To cling to a wall, a toy car keeps the air under its flat floor 570 Pa below the room's. The long edges of that floor need a seal that slides over painted plaster at 0.47 m/s. The floor's underside stands 1.5 mm above the wall, and the sealed edge is 119.5 mm long. At both ends it meets a similar seal at a right angle. A drive tyre turns 4.75 mm outside the edge. All the seals together may press on the wall with no more than about 0.5 N, since the tyres need the rest for grip. The seal must not catch on small ridges or scratch paint. Two go on each car, 400,000 a year.

A light touch rules out rubber lips and foam, so I use airtight nylon cloth 0.05 mm thick, die-cut flat and creased hot. A leg 3 mm wide is taped under the floor. From the fold the flap flares outward at 45 degrees, so the higher pressure outside pushes it onto the wall and closes the leak by itself. Creased only to those 45 degrees, it would just touch, and a floor that stands a little high would leave a gap. So I crease the fold 20 degrees further, to 65 degrees: off the wall, the flap hangs about 0.7 mm lower. The program draws the skirt in this free shape, and the wall pushes the flap back up to 45 degrees.

The flap doesn't end in a cut edge on the paint. It slides on a curve of 1.5 mm radius, and on the wall the last 0.6 mm turns up by 20 degrees, so that it rides over ridges. It touches the wall 2.3 mm outside the floor's edge and ends at 3.3 mm, which leaves over 1 mm to the tyre.

The ends are mitred at 45 degrees, set back 0.1 mm from the corner, so that on the wall neighbouring skirts meet like a picture frame without overlapping. In the free shape the mitres therefore lean: cut upright there, they would leave each flap about 0.6 mm short where it seals. Off the wall, the hanging ends lap by about 0.5 mm, until the wall spreads them. The whole strip is only about 7 mm wide when flat.

The part in build123d (millimetres):

```python
"""Side skirt, as it is creased, free of the wall. z = 0 is the floor's underside, x points outward from the floor's edge, and y = 0 is the middle of the sealed edge."""

import math
from build123d import *

FLOOR_Z = 1.5
FLOOR_REAR = 61
SKIRT_T, SKIRT_TAPE, SKIRT_ANGLE, SKIRT_R = 0.05, 3, 45, 0.4  # angle and radius are those of the fold on the wall
SKIRT_FREE = 20  # degrees that the fold is creased further than it sits: off the wall, the flap hangs 0.7 mm lower
HEM_R, HEM_RISE, HEM = 1.5, 20, 0.6  # the flap slides on this curve; on the wall, its edge is turned up by so many degrees, for this length
SKIRT_FRONT, MITRE_GAP = -58.5, 0.1  # where the sealed edge ends at the front, measured along the car like FLOOR_REAR; and how far each mitre is set back
MITRE_LEAN = 0.28  # the mitres run out by this much per mm of depth, so that they close when the wall pushes the flap up
SIDE_SKIRT = FLOOR_REAR - SKIRT_FRONT


def skirt_section():
    """The upper face of a skirt: taped leg, fold, flap, the curve that slides on the wall, and the upturned hem. The fold begins at the origin."""
    fall = 1 - math.cos(math.radians(SKIRT_ANGLE))
    flap = (FLOOR_Z - SKIRT_T - (SKIRT_R + SKIRT_T + HEM_R) * fall) / math.sin(math.radians(SKIRT_ANGLE))  # reaches the wall at SKIRT_ANGLE
    crease = SKIRT_ANGLE + SKIRT_FREE
    crease_r = (SKIRT_R + SKIRT_T) * SKIRT_ANGLE / crease  # the same length of cloth, bent further
    with BuildLine() as section:
        run = Line((-SKIRT_TAPE, 0), (0, 0))
        run = JernArc(run @ 1, run % 1, crease_r, -crease)
        run = PolarLine(run @ 1, flap, -crease)
        run = JernArc(run @ 1, run % 1, HEM_R, SKIRT_ANGLE + HEM_RISE)
        Line(run @ 1, (run @ 1) + (run % 1) * HEM)
    return section.wire()


length = SIDE_SKIRT

upper = skirt_section()
with BuildPart() as strip:
    with BuildSketch(Plane.XZ):
        make_face(upper.offset_2d(SKIRT_T, side=Side.RIGHT).edges())
    extrude(amount=length, both=True)
    for way in (-1, 1):
        split(bisect_by=Plane((0, way * (length / 2 - MITRE_GAP), 0), z_dir=(1, -way, -MITRE_LEAN)))

result = strip.part
```
